A status light shines through the corner cover of a warehouse robot, and this lens closes its window and carries the lamp board. The cover is 2.5 mm thick, flat for 109 mm along the corner, then curving away at R60. With u along that flat and heights from the ground, the window runs from u 2 to 136, with its upper edge at 146 mm; its lower edge is at 134 mm from u 10 to 67 and at 125 mm from u 76 to 125, with a straight slope between the two. Straight slopes also cut its lower corners, from u 10 up to 142 mm at u 2 and from u 125 up to 137 mm at u 136, and all corners have R2. The board is 106 × 18 mm, centred at u 59, height 136, with two 2.9 mm tapping screws at u 14 and 104, height 140. The lens must be fitted from behind and survive knocks from trolleys. Two per robot make 600 a year.

Trolley knocks rule out brittle acrylic, so the lens is moulded in tinted polycarbonate. It follows the cover round the R60 curve, which lets the light be seen from the side as well.

The front part fills the window with 0.2 mm of gap and is as thick as the cover, so the faces are level; a 1.5 mm bevel marks the joint. Behind it, a flange 1.5 mm thick reaches 1.5 mm past the window all round. It gives the adhesive a face, and a knock from outside loads that bond, not the board.

Two bosses grow from the back and hold the board 7 mm behind the lens, which gives the light of separate lamps room to spread. They taper by 1° so that they leave the mould. Pilot holes of 2.3 mm and tips of 6 mm would suit the 2.9 mm screws in ABS, but in polycarbonate, which cracks under lasting stress, such holes are too tight and such bosses too slim. So the holes are 0.85 × 2.9 = 2.5 mm and the tips 2.5 × 2.9 = 7.3 mm. The parting line runs along the front of the flange, where the cover hides it.

The model, in CadQuery:

```python
"""Stop corner lens."""

import math
import cadquery as cq

HALF_L, HALF_W = 360, 262.5
CORNER_R, CORNER_ANGLE, END_FLAT = 60, 30, 108
COS, SIN = math.cos(math.radians(CORNER_ANGLE)), math.sin(math.radians(CORNER_ANGLE))
FACET = (HALF_W - CORNER_R - END_FLAT) / COS  # flat length of a cut corner
BLENDS = [(HALF_L - CORNER_R, END_FLAT), (HALF_L - CORNER_R - FACET * SIN, HALF_W - CORNER_R)]
FACET_START = (BLENDS[0][0] + CORNER_R * COS, BLENDS[0][1] + CORNER_R * SIN)
WALL = 2.5
SLANT = 0.001  # on the long sides, so the bevel is walked round the bend as one face into each corner
LIGHT = [
    (2, 146), (2, 142), (10, 134), (67, 134),
    (76, 125), (125, 125 + SLANT), (136, 137), (136, 146 + SLANT),
]
LENS_BEVEL = 1.5
LENS_FLANGE, LENS_BOSS_DEEP = 1.5, 11
LIGHT_BOARD_AT = (59, 136)
LIGHT_BOARD_HOLES = [(-45, 4), (45, 4)]
LENS_BOSS_D, LENS_PILOT_D = 7.3, 2.5  # for 2.9 tapping screws in polycarbonate


def mirrored(half):
    """A whole outline from its half on the +x side."""
    return [*half, *[(-x, y) for x, y in reversed(half)]]


def plan(grow=0):
    """The body's outline, grown or inset."""
    (x0, y0), (x1, y1) = BLENDS
    return (
        cq.Workplane("XY")
        .polyline(mirrored([(x1, -y1), (x0, -y0), (x0, y0), (x1, y1)]))
        .close()
        .offset2D(CORNER_R + grow)
    )


CORNER_PLAN = cq.Plane(
    origin=(
        FACET_START[0] * SIN - FACET_START[1] * COS,
        0,
        -FACET_START[0] * COS - FACET_START[1] * SIN,
    ),
    xDir=(-SIN, 0, COS),
    normal=(0, 1, 0),
)


def corner_form(grow):
    """The body's outline as a solid in the corner's own axes."""
    form = plan(grow).extrude(300)
    return cq.Workplane(obj=form.val().moved(cq.Location(CORNER_PLAN)))


def light_block(grow):
    """The light's outline, grown or inset, run inward from the skin."""
    outline = cq.Wire.makePolygon([cq.Vector(*p) for p in LIGHT], close=True)
    outline = outline.fillet2D(2, outline.Vertices())
    return cq.Workplane(obj=outline).toPending().offset2D(grow).extrude(-30)


LENS_BOSSES = [(LIGHT_BOARD_AT[0] + u, LIGHT_BOARD_AT[1] + z) for u, z in LIGHT_BOARD_HOLES]

flange = light_block(LENS_FLANGE).intersect(corner_form(-WALL))  # bonded behind the cover

bosses = (  # bosses for the light board
    cq.Workplane("XY", origin=(0, 0, -LENS_BOSS_DEEP))
    .pushPoints(LENS_BOSSES)
    .circle(LENS_BOSS_D / 2)
    .extrude(LENS_BOSS_DEEP - WALL - 1, taper=-1)
)
pilots = (
    cq.Workplane("XY", origin=(0, 0, -WALL - LENS_FLANGE))
    .pushPoints(LENS_BOSSES)
    .circle(LENS_PILOT_D / 2)
    .extrude(-LENS_BOSS_DEEP)
)

result = (
    light_block(-0.2)
    .intersect(corner_form(0))
    # the rim of the front, without the line where the flat meets the blend
    .faces()
    .filter(lambda f: f.normalAt().z > 0.5)
    .edges()
    .filter(lambda e: abs(e.Center().x - FACET) > 0.1)
    .chamfer(LENS_BEVEL)
    .union(flange)
    .cut(corner_form(-WALL - LENS_FLANGE))
    .union(bosses)
    .cut(pilots)
)
```
